Closes the back of a servo motor, carries its rear bearing and gives the encoder its footing. Datum: the joint face with the frame, on the axis; "in front" is toward the shaft's tip.

- Frame: 100 mm square, bore 90, its corners cut back so that the motor's M8 mounting bolts pass from behind at (±40.7, ±40.7); four M4 screws at (-29.5, 45) and every 90°; a 3 mm dowel at (-18, -46). The joint is sealed to IP67.
- Bearing 40 x 12, front face 7.5 in front; it must slide endways. Behind it lie a wave washer 1.9 high when fitted (70 N) and a 0.3 shim. Radial load 214 N.
- A 16 mm shaft neck passes through.
- Winding terminals outside radius 27 reach to 6.4 in front.
- Encoder tether: two M3 screws at (±31, 8), on a plane 13 behind. The heads of its other two screws, 5 mm wide at (8, ±24), reach forward to 10.9 behind.
- Encoder housing: seats 5 behind, bore 74.3, four M3 screws at (-39.5, 28) and every 90°; it may fit one way only. At its top alone the inside reaches 42.2 from the axis, over a width of 22.2.
- 20,000 a year.

The bracket has a spigot and a bearing seat on one face, posts and a pilot on the other, which suits a die casting in A380. The joint, the bearing seat, the shaft's passage, the posts' faces and the holes are then machined.

The spigot and the bearing seat are turned in one chucking, because together they centre the rotor. The spigot is 5.5 mm long with 0.02 mm of play, and its groove squeezes a 1.5 mm O-ring to 1.15. The seat is 40.02 mm, so the outer ring can slide, and its floor lies 6.7 mm behind the joint to hold bearing, washer and shim.

A 47 mm boss carries the seat. Six ribs tie it to the spigot and stop 2 mm in front of the joint, clear of the terminals. At the back, a 73.6 mm pilot guides the housing on, and a tab on it finds room in one position only. Two posts are faced at 13 mm for the tether. The shaft's passage is 17 mm, which leaves 0.5 mm all round the neck.

CAD program (build123d, mm):

```python
"""Rear bracket. z = 0 is the joint face, and z points to the shaft's tip; x runs across the motor and y is up.
The X_ stations count from the motor's mounting face, also toward the tip."""

import functools
import math
from build123d import *

X_BRACKET = -110.5  # joint of frame and rear bracket
X_REAR = -115.5  # back of the rear bracket's plate
X_REAR_BEARING = -103  # front face of the floating bearing
X_TETHER = -123.5  # top of the two posts that keep the encoder from turning
SIZE = 100  # across the flange and the frame
HALF = SIZE / 2
STOCK = 0.5  # on cast faces that are machined
CORD_GROOVE_W = 2.1
CORD_GROOVE_DEEP = 1.15
SPIGOT_LONG, SPIGOT_PLAY, SPIGOT_LAND = 5.5, 0.02, 1.5  # js6 in the frame's bore of JS6: it centres the bearing in the stator
LEAD_IN = 0.5
DOWEL_D = 3
DOWEL_PLAY = 0.1
CLEAR = {2.5: 2.9, 3: 3.4, 4: 4.5}  # clearance holes by thread
PITCH = {2.5: 0.45, 3: 0.5, 4: 0.7}
REAR_BEARING = (17, 40, 12, 24.4, 6.7)  # 6203
FLOAT_PLAY = 0.02  # G6
WAVE_HIGH = 1.9
SHIM_T = 0.3
TIE = (-29.5, 45)  # one of the four screws at each end of the frame
RELIEF, RELIEF_BEVEL = 33.5, 4  # the corners give way to the mounting bolts: 0.5 or more all round a knurled ISO 4762 M8 head
GROOVES = [(17.5, 21, 45), (22.5, 26, 42.5), (27.5, 32, 39), (-20, -17.5, 45.5), (-26, -21.5, 43)]  # near side: from, to, root
EDGE_R = 0.5
DOWEL_AT = (-18, -46)
PLATE_T = X_BRACKET - X_REAR
PLATE_NOTCH = 4
BRACKET_WEB = -2  # inside face
BRACKET_BOSS_D, BRACKET_BOSS_END, BRACKET_CUP_END = 47, 9, -9.5
BRACKET_RIBS, BRACKET_RIB_T, BRACKET_RIB_END = 6, 2.5, 2
BRACKET_HOLE_D, BRACKET_NECK_D = 17, 24.8
HOUSING_PILOT_D, HOUSING_PILOT_HIGH = 73.6, 2.8
HOUSING_KEY_W, HOUSING_KEY_TOP = 8, 41.3  # a tab on the pilot, which finds room only at the top of the encoder housing
POST_D, POST_THREAD, POST_DRILLED = 7.4, 6.5, 7.5  # for the encoder's tether
SEAT_FLOOR = X_REAR_BEARING - REAR_BEARING[2] - WAVE_HIGH - SHIM_T - X_BRACKET
LUG_AT = (-39.5, 28)
STATOR_D = 90
LINK_END = 8
POST_SPREAD = 31


def turned(point, angle):
    """A point in the plane, turned about the origin."""
    c, s = math.cos(math.radians(angle)), math.sin(math.radians(angle))
    return (point[0] * c - point[1] * s, point[0] * s + point[1] * c)


def pinwheel(point):
    return [turned(point, 90 * k) for k in range(4)]


def slope(angle):
    return math.tan(math.radians(angle))


TIES = pinwheel(TIE)
LUGS = pinwheel(LUG_AT)
POSTS = [(side * POST_SPREAD, LINK_END) for side in (-1, 1)]
HUNG = (Align.CENTER, Align.CENTER, Align.MAX)


def section(points):
    """A half section for revolving about z, from (radius, z) or (radius, z, corner radius)."""
    with BuildSketch(Plane.XZ) as half:
        Polygon(*[p[:2] for p in points], align=None)
        for r, z, corner in (p for p in points if len(p) == 3):
            fillet(half.vertices().sort_by_distance((r, z, 0))[0], corner)
    return half.sketch


def drafted(outline, z0, z1, angle):
    """An outline at z0, drawn in by the draft angle on its way to z1."""
    face = Pos(0, 0, z0) * outline.face()
    face = face if face.normal_at().Z * (z1 - z0) > 0 else -face
    return Solid.extrude_taper(face, (0, 0, z1 - z0), angle)


def tapped(thread, drilled):
    """A blind hole down from z = 0: the thread at its major diameter, the tap drill below it with its point."""
    d, deep = thread
    core = (d - PITCH[d]) / 2
    with BuildPart() as hole:
        revolve(section([(0, 0), (d / 2, 0), (d / 2, -deep), (core, -deep), (core, -drilled), (0, -drilled - core * slope(20))]), Axis.Z)
    return hole.part


def frame_outline(grooves=(), notch=HALF, inset=0):
    """The frame's section: a square with relieved corners, and grooves that are no deeper than notch."""
    corner = [(HALF, RELIEF), (RELIEF + RELIEF_BEVEL, RELIEF), (RELIEF, RELIEF + RELIEF_BEVEL), (RELIEF, HALF)]
    with BuildSketch() as outline:
        Polygon(*[turned((x - inset, y - inset), 90 * k) for k in range(4) for x, y in corner], align=None)
        for low, high, root in grooves:
            with PolarLocations(0, 2), Locations((-max(root, HALF - notch), low)):
                Rectangle(HALF, high - low, align=(Align.MAX, Align.MIN), mode=Mode.SUBTRACT)
        fillet(outline.vertices(), EDGE_R + inset / 2)
    return outline.sketch


def spigot_cut(d, face, way):
    """What the lathe takes round a spigot on the joint face: shoulder, O-ring groove, lead-in and end."""
    r = (d - SPIGOT_PLAY) / 2
    root, far = d / 2 - CORD_GROOVE_DEEP, SPIGOT_LAND + CORD_GROOVE_W
    line = [(SIZE, 0), (r, 0), (r, SPIGOT_LAND), (root, SPIGOT_LAND), (root, far), (r, far), (r, SPIGOT_LONG - LEAD_IN), (r - LEAD_IN, SPIGOT_LONG),
            (r - 5, SPIGOT_LONG), (r - 5, SPIGOT_LONG + 1), (SIZE, SPIGOT_LONG + 1)]
    return section([(radius, face + way * z) for radius, z in line])


@functools.cache
def bracket_casting():
    """The rear bracket as it leaves the die, which parts at the joint face."""
    spigot, spigot_end = STATOR_D / 2 + STOCK, SPIGOT_LONG + STOCK
    seat, boss, boss_end = REAR_BEARING[1] / 2, BRACKET_BOSS_D / 2, BRACKET_BOSS_END + STOCK
    post_end, ring, ring_end = X_TETHER - X_BRACKET - STOCK, HOUSING_PILOT_D / 2, -PLATE_T - HOUSING_PILOT_HIGH
    with BuildSketch() as rib:
        with Locations((boss - 2, 0)):
            Rectangle(spigot - boss, BRACKET_RIB_T + 0.4, align=(Align.MIN, Align.CENTER))
    with BuildSketch() as key:
        with Locations((0, HOUSING_KEY_TOP)):
            RectangleRounded(HOUSING_KEY_W, HOUSING_KEY_TOP - ring + 2, 1, align=(Align.CENTER, Align.MAX))
    with BuildPart() as casting:
        add(drafted(frame_outline(GROOVES, PLATE_NOTCH), STOCK, -PLATE_T, 2))
        revolve(section([(0, 0), (spigot + 0.2, 0), (spigot - 0.1, spigot_end), (0, spigot_end)]), Axis.Z)
        revolve(section([(0, spigot_end), (spigot - 3.5, spigot_end), (spigot - 4, BRACKET_WEB, 1), (0, BRACKET_WEB)]), Axis.Z, mode=Mode.SUBTRACT)
        # bearing boss in front; its cup, the housing's pilot and the tether's posts behind
        revolve(section([(0, boss_end), (boss, boss_end), (boss + 0.5, BRACKET_WEB + 1), (boss + 1.5, BRACKET_WEB), (boss + 2, -PLATE_T),
                         (boss + 0.3, -PLATE_T, 1), (boss, BRACKET_CUP_END, 1),
                         (BRACKET_NECK_D / 2 + 0.25, BRACKET_CUP_END), (BRACKET_NECK_D / 2, post_end), (0, post_end)]), Axis.Z)
        revolve(section([(ring, 1 - PLATE_T), (ring, -PLATE_T), (ring - 0.2, ring_end, 0.8), (ring - 2.2, ring_end, 0.8), (ring - 2.5, -PLATE_T, 0.8), (ring - 4, -PLATE_T)]), Axis.Z)
        with PolarLocations(0, BRACKET_RIBS):
            add(drafted(rib.sketch, BRACKET_WEB, BRACKET_RIB_END, 5))
        add(drafted(key.sketch, -PLATE_T, ring_end + 0.3, 5))
        with Locations(*[(x, y, -PLATE_T) for x, y in POSTS]):
            Cone(POST_D / 2 - 0.4, POST_D / 2, -PLATE_T - post_end, align=HUNG)
        revolve(section([(0, boss_end), (seat - 0.25, boss_end), (seat - 0.95, SEAT_FLOOR + STOCK, 0.8), (BRACKET_HOLE_D / 2 - 0.3, SEAT_FLOOR + STOCK),
                         (BRACKET_HOLE_D / 2 - 0.7, post_end + 3), (0, post_end + 3)]), Axis.Z, mode=Mode.SUBTRACT)
    return casting.part


seat, hole, back = (REAR_BEARING[1] + FLOAT_PLAY) / 2, BRACKET_HOLE_D / 2, X_TETHER - X_BRACKET
with BuildPart() as bracket:
    add(bracket_casting())
    revolve(spigot_cut(STATOR_D, 0, 1), Axis.Z, mode=Mode.SUBTRACT)
    # bearing seat and shaft passage
    revolve(section([(0, BRACKET_BOSS_END + 1), (seat + 6, BRACKET_BOSS_END + 1), (seat + 6, BRACKET_BOSS_END), (seat + LEAD_IN, BRACKET_BOSS_END),
                     (seat, BRACKET_BOSS_END - LEAD_IN), (seat, SEAT_FLOOR), (hole, SEAT_FLOOR), (hole, back - 1), (0, back - 1)]), Axis.Z, mode=Mode.SUBTRACT)
    with Locations((0, 0, back)):  # the posts are faced
        Cylinder(HALF, 1, align=HUNG, mode=Mode.SUBTRACT)
    with Locations(DOWEL_AT):
        Hole((DOWEL_D + DOWEL_PLAY) / 2)
    with Locations(*TIES):
        Hole(CLEAR[4] / 2)
    with Locations(*LUGS):
        Hole(3 / 2)
    with Locations(*[Location((x, y, back), (180, 0, 0)) for x, y in POSTS]):
        add(tapped((3, POST_THREAD), POST_DRILLED), mode=Mode.SUBTRACT)

result = bracket.part
```
